A small servo motor drives a wrist reducer by a toothed belt. This part hangs the motor in a window of the forearm and lets a fitter tension the belt.

- Motor: flange 40 mm square, pilot 30, two M4 threads opposite each other on a 46 circle, 0.75 kg.
- Window: 66 x 44 mm in a flat face. Two M4 threads lie on its long centre line, 84 mm apart.
- The belt runs within 10° of that line, its lower edge 13 mm above the face. The pulley's hub, 18 mm across, starts 5 mm above it.
- The shaft must shift at least 1.5 mm each way along the belt.
- A cover's wall stands 26 mm to one side of the shaft.
- Shaft load about 100 N.
- 200 a year.

This is a thin flat plate: 4 mm S235, laser-cut and zinc-plated. It ends 1 mm below the pulley's hub, but the hub doesn't limit it: at 18 mm across, it stands over the 30.3 hole and would clear a thicker plate too.

It is 102 x 44 mm. The length bridges the 66 mm window with 18 mm of bearing at each end. The 44 mm width stays inside the cover's wall.

Two slots, 8.5 x 4.5 mm, lie along the plate and give 2 mm of shift each way. Two M4 screws at about 2 kN hold 2 × 2,000 × 0.15 = 600 N by friction, against 100 N. Their heads end 8 mm above the face, under the belt at 13.

A 30.3 hole centres the motor's pilot, and two 4.5 holes take its screws.

The model, in build123d:

```python
"""Wrist motor plate. Its slots set the belt's tension."""

import math
from build123d import *

ADD, CUT = Mode.ADD, Mode.SUBTRACT
WAYS = {"X": (1, 0, 0), "Y": (0, 1, 0), "Z": (0, 0, 1), "-X": (-1, 0, 0), "-Y": (0, -1, 0), "-Z": (0, 0, -1)}
CENTRE = [(0, 0)]


def ring(circle, count, start=0, at=(0, 0)):
    """Places on a bolt circle."""
    turns = [math.radians(start + 360 * k / count) for k in range(count)]
    return [(at[0] + circle / 2 * math.cos(t), at[1] + circle / 2 * math.sin(t)) for t in turns]


def grid(us, vs):
    return [(u, v) for u in us for v in vs]


def both(size, middle=0):
    return [middle - size, middle + size]


CLEAR = {3: 3.4, 4: 4.5, 5: 5.5, 6: 6.6, 8: 9, 10: 11, 12: 13.5, 16: 17.5, 20: 22}
WRIST_SERVO = dict(flange=40, plate=6, length=118, pilot=30, step=2.5, circle=46, screw=4, shaft=8, out=25)
MOTOR_SLOTS = grid(both(42), [0])


def spot(axis, at, w):
    return {"X": (w, at[0], at[1]), "Y": (at[0], w, at[1]), "Z": (at[0], at[1], w)}[axis[-1]]


def seat(axis, w, at=(0, 0), turn=0):
    """A place whose z points along the axis."""
    return Location(Plane(spot(axis, at, w), x_dir=WAYS["Y" if axis[-1] == "X" else "X"], z_dir=WAYS[axis])) * Rot(0, 0, turn)


def rod(axis, d, start, end, spots=CENTRE, mode=ADD):
    with Locations([seat(axis, (start + end) / 2, at) for at in spots]):
        Cylinder(d / 2, abs(end - start), mode=mode)


def bore(axis, d, start, end, spots=CENTRE):
    rod(axis, d, start, end, spots, CUT)


def servo_bolts(servo, at=(0, 0)):
    return ring(servo["circle"], 4, 45, at)


with BuildPart() as plate:
    with BuildSketch():
        RectangleRounded(102, 44, 3)
        with Locations(MOTOR_SLOTS):
            SlotOverall(8.5, CLEAR[4], mode=CUT)
    extrude(amount=4)
    bore("Z", WRIST_SERVO["pilot"] + 0.3, 0, 4)
    bore("Z", CLEAR[4], 0, 4, servo_bolts(WRIST_SERVO)[::2])

result = plate.part
```
